An exercise machine is braked by magnets that face the rim of its flywheel without touching it. The iron rim alone brakes too weakly, so it needs a better-conducting surface.

- Flywheel rim: cast iron, 213 mm across and 28 mm wide. Datum: the middle of its width.
- Magnets: 25 mm wide, centred on the datum. Their faces come as close as 111.5 mm from the axis, and a gap of about 2 mm is wanted.
- Frame parts stand 23 mm to one side of the datum.
- Duty: 75 W of braking at 420 turns a minute, all of it turned to heat at this surface. It must never slip or creep, hot or cold.
- Yearly need: 20,000.

Aluminium conducts well and is light, and the iron behind it draws the magnets' field through. I use a ring of 6063-T6, 219 mm outside and 3 mm thick, which leaves a gap of 2 mm. It is 38 mm wide, 6.5 mm more than the magnets on each side, so that the currents can close beyond them.

The bore is 212.91 mm, 0.09 under the rim, for a shrink fit. That stretches the ring by 0.04%, or about 30 MPa. Aluminium grows faster than iron, though, and the grip is gone once both are about 35 K warmer. Three radial holes of 3 mm, evenly spaced, therefore take pins into the rim.

The ring is a slice of extruded tube, turned outside, bored and parted off. The holes are drilled together with the rim, so they line up.

The part in FreeCAD (millimetres):

```python
"""Brake band."""

import FreeCAD as App
import Part
from FreeCAD import Vector

FLY_R = 106.5
BAND_D = 219
BAND_BORE = 2 * FLY_R - 0.09
BAND_W = 38
BAND_PIN_D = 3

BAND_PINS = (90, 210, 330)

base = Vector(0, 0, -BAND_W / 2)
band = Part.makeCylinder(BAND_D / 2, BAND_W, base).cut(
    Part.makeCylinder(BAND_BORE / 2, BAND_W, base)
)

pin = Part.makeCylinder(BAND_PIN_D / 2, BAND_D, Vector(0, 0, 0), Vector(1, 0, 0))
for angle in BAND_PINS:
    band = band.cut(pin.rotated(Vector(0, 0, 0), Vector(0, 0, 1), angle))

result = band
Part.show(result)
```
